Please design the upright column of a ball-throwing machine's stand; we need 300 a year. Heights are from its lower end, which is fixed to a 138 mm round flange.

A 48 mm post turns in the column and slides up by 100 mm, on two plastic bushes of 51.6 mm outside diameter. The upper bush is 48 mm long and sits in the column's top end, with a 2 mm lip on the rim. The lower one is 14 mm long and travels with the post's foot, from 0 to 114 mm. The yoke on the post comes down to 314 mm.

Two threaded bosses, with 10.9 mm spigots 1.5 mm long, go on the outside: the clamp knob's at 252 mm, and the stop screw's at 136 mm, a quarter turn clockwise from it, seen from above. The post brings 40 N m of overturning moment, and 50 N m of twist at the stop. The machine is used in halls and carried in damp vans.

The bore decides this part: a bush has to slide in it over 114 mm without binding or rattling. I take drawn S235 tube, 57 mm outside with a 2.5 mm wall. Its 52 mm bore gives the bushes 0.4 mm of clearance on diameter and needs no machining.

Strength is no issue. 50 N m of twist on a torsional section of about 11,200 mm³ is 4.5 MPa. The wall is there for the welds and the bosses.

The length is 290 mm. With the post fully raised, the middles of the bushes are still 159 mm apart, so 40 N m loads each with about 250 N. The top stays 22 mm under the lowered yoke with the bush's lip on.

The tube is sawn square and drilled through one wall in two places, 11 mm, so that the spigots locate the bosses for welding. The outside is powder-coated; the bore is masked, because paint would take up the clearance. Left as bare steel, it would rust in a damp van and bind the bush. So the bore is wiped with a thin film of grease after coating, before the bushes go in; none may get on the post, which the knob clamps.

The model, in CadQuery:

```python
"""Column."""

import cadquery as cq

FLANGE_TOP = 843
COLUMN_D, COLUMN_WALL, COLUMN_L = 57, 2.5, 290
COLUMN_BORE = COLUMN_D - 2 * COLUMN_WALL  # masked for the powder coating, then greased
PAN_KNOB_Z = 1095
BOSS_HOLE = 11
LIFT = 100
LOWER_BUSH_L = 14
STOP_THREAD = 8
WINDOW_AT = 18
POST_Z = FLANGE_TOP + LOWER_BUSH_L
STOP_SCREW_Z = POST_Z + WINDOW_AT + LIFT + STOP_THREAD / 2


def ring(outside, bore, length):
    """A plain ring standing on z = 0."""
    return cq.Workplane("XY").circle(outside / 2).circle(bore / 2).extrude(length)


pan_knob_hole = (
    cq.Workplane("YZ", origin=(-COLUMN_D / 2, 0, PAN_KNOB_Z - FLANGE_TOP))
    .circle(BOSS_HOLE / 2)
    .extrude(3 * COLUMN_WALL)
)
stop_screw_hole = (
    cq.Workplane("XZ", origin=(0, COLUMN_D / 2, STOP_SCREW_Z - FLANGE_TOP))
    .circle(BOSS_HOLE / 2)
    .extrude(3 * COLUMN_WALL)
)

result = ring(COLUMN_D, COLUMN_BORE, COLUMN_L).cut(pan_knob_hole).cut(stop_screw_hole)
```
